A lifting robot's jack frame rests on blocks that also hold the pivots of its wheel rockers. Take the middle of one block's foot as datum. The foot stands on a shim on the welded bed, which has M12 threads 45 mm to each side along the robot. The frame's underside is 74 mm up, with holes for M10 screws at ±75 mm. The pivot's axis runs across the robot, 24 mm up and 15 mm towards the robot's end, in a flanged bush of 32 mm outside and 25 mm inside diameter, 32 mm long with its 3.5 mm flange. The frame presses down with 3.9 kN and the chassis hangs on the block with another 0.8 kN. Make it for 480 a year, indoors.

The lifted load should go straight from frame to pivot, so one solid block holds both. Bright flat bar of S355, 30 mm thick, needs no facing on its sides. It is sawn to a length of 180 mm, faced to 74 mm, drilled and bored on the mill, which ties the bore's height to the foot.

A width of 30 mm takes the bush's 28.5 mm body. Bearing pressure is 4,700 / (25 x 32) = 5.9 MPa. The 32 mm bore leaves 8 mm of steel below it and about 7 mm to the nearer M12 hole. Both bore edges are chamfered 0.5 mm to lead the bush in.

The M12 screws pass right through the block. Their heads sink 18 mm into 20 mm counterbores, below the face that the frame stands on. The M10 threads are blind, 20 mm deep, outside those counterbores.

The part in FreeCAD (millimetres):

```python
"""Jack seat."""

import math
import FreeCAD as App
import Part
from FreeCAD import Vector

FLOOR_Z = 54
FLOOR_T = 6
BEAM = (60, 120, 4, 1360)
BED_T = 15
PIVOT_Y = 665
ROCKER_T = 20
AXLE_FLAT = 20
PIVOT_BUSH = (32, 32, 39, 3.5)
JACK_AT = (230, 650)
SEAT = (30, 180, 74)
SEAT_SCREW = 75
SEAT_DEEP = 20
SEAT_BOLT, SEAT_SINK, SHIM_T = 45, (20, 18), 1  # shims of 0.5 to 1.5 level the four seats on the welded bed
CLEAR = {3: 3.4, 4: 4.5, 5: 5.5, 6: 6.6, 8: 9, 10: 11, 12: 13.5}
PITCH = {3: 0.5, 4: 0.7, 5: 0.8, 6: 1, 8: 1.25, 10: 1.5, 12: 1.75}
LEAD_IN = 0.5
FLOOR_TOP = FLOOR_Z + FLOOR_T
BED_Z = FLOOR_TOP + BEAM[1]
BED_TOP = BED_Z + BED_T
ROCKER_TOP = BED_Z + ROCKER_T
PIVOT_Z = ROCKER_TOP + AXLE_FLAT
SEAT_Z = BED_TOP + SHIM_T
ALONG_X = Vector(1, 0, 0)


def drill(shape, d, z0, z1, at):
    for x, y in at:
        shape = shape.cut(Part.makeCylinder(d / 2, abs(z1 - z0), Vector(x, y, min(z0, z1))))
    return shape


def tap_blind(shape, d, mouth, end, at):
    """A thread from mouth to end, with two pitches of core hole behind it."""
    shape = drill(shape, d, mouth, end, at)
    return drill(shape, round(d - PITCH[d], 1), end, end + math.copysign(2 * PITCH[d], end - mouth), at)


def countersink(shape, d, top, face, inward):
    """A 90 degree cone from the diameter top at the face in to the hole d."""
    return shape.cut(Part.makeCone(top / 2, d / 2, (top - d) / 2, face, inward))


SEAT_HOLES = [(0, -SEAT_SCREW), (0, SEAT_SCREW)]
SEAT_BOLTS = [(0, -SEAT_BOLT), (0, SEAT_BOLT)]
SEAT_BORE = (JACK_AT[1] - PIVOT_Y, PIVOT_Z - SEAT_Z)


def make_jack_seat():
    half, bore = SEAT[0] / 2, PIVOT_BUSH[0]
    left, right = Vector(-half, *SEAT_BORE), Vector(half, *SEAT_BORE)
    seat = Part.makeBox(*SEAT, Vector(-half, -SEAT[1] / 2, 0))
    seat = tap_blind(seat, 10, SEAT[2], SEAT[2] - SEAT_DEEP, SEAT_HOLES)
    seat = drill(seat, CLEAR[12], 0, SEAT[2], SEAT_BOLTS)
    seat = drill(seat, SEAT_SINK[0], SEAT[2] - SEAT_SINK[1], SEAT[2], SEAT_BOLTS)
    seat = seat.cut(Part.makeCylinder(bore / 2, SEAT[0], left, ALONG_X))
    seat = countersink(seat, bore, bore + 2 * LEAD_IN, right, -ALONG_X)
    seat = countersink(seat, bore, bore + 2 * LEAD_IN, left, ALONG_X)
    return seat.removeSplitter()


result = make_jack_seat()
Part.show(result)
```
